- Sets the distance between the inner rings of two taper roller bearings on the table spindle of a welding positioner, and with it their preload of 8 kN.
- Datum: the upper ring's lower face. The lower ring's facing side is nominally 196.06 mm below; the exact distance is measured on each machine.
- The spindle is 63.52 mm in diameter at its largest between the rings.
- The rings' facing ends are 73.2 mm across. The housing round them is bored 101.6 mm.
- A nut clamps rings and spacer against a shoulder. They turn together, in grease.
- 60 a year.

Length is the only critical size, so the part is kept as plain as possible: a tube with two flat, parallel ends. It is sawn from S355 tube and ground to the length measured on its own machine. A bolted or threaded adjuster would add joints that settle and lose preload.

The tube is 73 mm outside with a 4.5 mm wall. It slides over the spindle with about 0.5 mm of play and bears on nearly the full end of each ring, without touching the rollers.

The section is π × 68.5 × 4.5 = 968 mm². Each 10 kN from the nut shortens the spacer by 10,000 × 196 / (206,000 × 968) = 0.01 mm. That matters for preload, so the final check is made with the nut fully tightened.

The part in OpenSCAD (millimetres):

```openscad
// Cone spacer, standing on the lower ring at z = 0; the brief's datum, the upper ring's lower face, is at its top end.

$fn = 96;
eps = 0.01;

// inch series, 3982/3920
SPINDLE_BEARING_WIDTH = 30.16;
SPINDLE_BEARING_CONE = 30.05;
UPPER_CONE_H = 86;
LOWER_CUP_H = -140;
UPPER_CUP_H = UPPER_CONE_H - SPINDLE_BEARING_WIDTH;
CONE_SPACER = [73, 4.5];  // tube and wall
CONE_SET_BACK = SPINDLE_BEARING_WIDTH - SPINDLE_BEARING_CONE;
CONE_SPACER_L = UPPER_CUP_H - LOWER_CUP_H + 2 * CONE_SET_BACK;  // ground at assembly for a preload of 8 kN, which keeps every roller in contact

module pipe(diameter, wall, length) {
    difference() {
        cylinder(d = diameter, h = length);
        translate([0, 0, -eps])
            cylinder(d = diameter - 2 * wall, h = length + 2 * eps);
    }
}

pipe(CONE_SPACER[0], CONE_SPACER[1], CONE_SPACER_L);
```
